Design the mouth of a square vacuum chamber: the frame on which its door seals and by which its front is held. Depths are forward from the front panel's face; everything is centred on the chamber's axis.

- Chamber body: ends at 0, 148 mm square outside with corners of 16, 140 inside with corners of 12. The joint must be vacuum tight.
- Panel: 1.2 mm sheet, window 150 square with corners of 17, and four 5.5 mm holes at 75 across and 75 up. Screws come from behind.
- Door: a flat aluminium plate 178 square. It closes at 19, metal to metal, with no latch. Stay within its outline.
- Seal: an FKM O-ring of 4 mm cord and 60 Shore A, soft enough for the atmosphere alone to close the door on metal, on a 152 mm square line with corners of 18. It must stay put when the door opens, yet be easy to renew.

Atmosphere presses the door on with 2.3 kN. Oxygen plasma burns inside. 200 a year.

The flange has to weld to the chamber and withstand oxygen plasma, so it is 304. A frame cut from plate is milled on both sides and welded on. Its sealing face is skimmed after that, as welding pulls it out of flat. Then it is electropolished.

The groove is 3 mm deep, so the 4 mm cord is squeezed by 25% when metal meets metal. It is a dovetail, 7 mm wide at the root and 3.5 at the mouth, narrower than the cord, which therefore can't fall out. One round pocket of 7.2 mm lets the cutter in, and later a pick to lift the ring.

The front plate is 166 mm square and 8 mm thick. Behind it the frame is 148 mm square, like the body, and would slip through the panel's window. Four round lobes at the corners bear on the panel instead.

Each lobe has a blind M5 thread, 10 mm deep. The drilling ends 6.6 mm short of the sealing face, so no screw hole can leak.

The part in build123d (millimetres):

```python
"""Chamber flange. Its lobes bear on the front panel at z = 0; the door closes metal to metal on its face."""

import math
from build123d import *

HANGING = (Align.CENTER, Align.CENTER, Align.MAX)
FLIP = Rot(180, 0, 0)


def grid(xs, ys):
    return [(x, y) for x in xs for y in ys]


def corners(x, y):
    return grid((-x, x), (-y, y))


PITCH = {2.5: 0.45, 3: 0.5, 4: 0.7, 5: 0.8, 6: 1}  # ISO 261
BORE = 140
BORE_R = 12
WALL = 4
NECK = BORE + 2 * WALL
LOBE_AT, LOBE_D, LOBE_BLEND = 69, 28, 4
FLANGE, FLANGE_T, FLANGE_PROUD = 2 * LOBE_AT + LOBE_D, 8, 19
LOBE_HOLES, LOBE_TAP = corners(75, 75), 10
SEAL = 152
SEAL_R = 18
GROOVE_DEPTH = 3
GROOVE_ROOT = 7
GROOVE_ANGLE = 60
GROOVE_MOUTH, GROOVE_ENTRY = GROOVE_ROOT - 2 * GROOVE_DEPTH / math.tan(math.radians(GROOVE_ANGLE)), GROOVE_ROOT + 0.2


def spots(place, points, z=0):
    return [place * Pos(x, y, z) for x, y in points]


def holes(place, points, d, depth):
    """Holes that go in against the z of place."""
    with Locations(*spots(place, points)):
        Cylinder(d / 2, depth, align=HANGING, mode=Mode.SUBTRACT)


def hole(place, d, depth):
    holes(place, [(0, 0)], d, depth)


def tap_drill(d, pitch=None):
    return round(20 * (d - (pitch or PITCH[d]))) / 20


def tapped(place, points, d, depth, pitch=None):
    """Blind threads, drilled three pitches deeper."""
    holes(place, points, d, depth)
    holes(place, points, tap_drill(d, pitch), depth + 3 * (pitch or PITCH[d]))


def windows(place, points, w, h, depth, r=0.5):
    with BuildSketch(Plane(place)) as cut:
        with Locations(*points):
            RectangleRounded(w, h, r)
    extrude(cut.sketch, amount=-depth, mode=Mode.SUBTRACT)


def seal_line():
    s = SEAL / 2
    with BuildLine() as line:
        FilletPolyline((s, 0), (s, s), (-s, s), (-s, 0), radius=SEAL_R)
        FilletPolyline((-s, 0), (-s, -s), (s, -s), (s, 0), radius=SEAL_R)
    return line.wire()


with BuildPart() as flange:
    with BuildSketch() as lobes:
        RectangleRounded(NECK, NECK, BORE_R + WALL)
        with Locations(*corners(LOBE_AT, LOBE_AT)):
            Circle(LOBE_D / 2)
        fillet([v for v in lobes.vertices() if abs(max(abs(v.X), abs(v.Y)) - NECK / 2) < 0.01], LOBE_BLEND)
    extrude(amount=FLANGE_PROUD - FLANGE_T)
    with BuildSketch(Plane.XY.offset(FLANGE_PROUD)):
        RectangleRounded(FLANGE, FLANGE, LOBE_D / 2)
    extrude(amount=-FLANGE_T)
    windows(Pos(0, 0, FLANGE_PROUD), [(0, 0)], BORE, BORE, FLANGE_PROUD, BORE_R)
    with BuildSketch(Plane.XZ) as dovetail:
        with Locations((SEAL / 2, FLANGE_PROUD)):
            Polygon((-GROOVE_ROOT / 2, -GROOVE_DEPTH), (GROOVE_ROOT / 2, -GROOVE_DEPTH), (GROOVE_MOUTH / 2, 0), (-GROOVE_MOUTH / 2, 0), align=None)
    sweep(dovetail.sketch, seal_line(), mode=Mode.SUBTRACT)
    hole(Pos(0, SEAL / 2, FLANGE_PROUD), GROOVE_ENTRY, GROOVE_DEPTH)  # way in for the cutter and for a pick
    tapped(FLIP, LOBE_HOLES, 5, LOBE_TAP)

result = flange.part
```
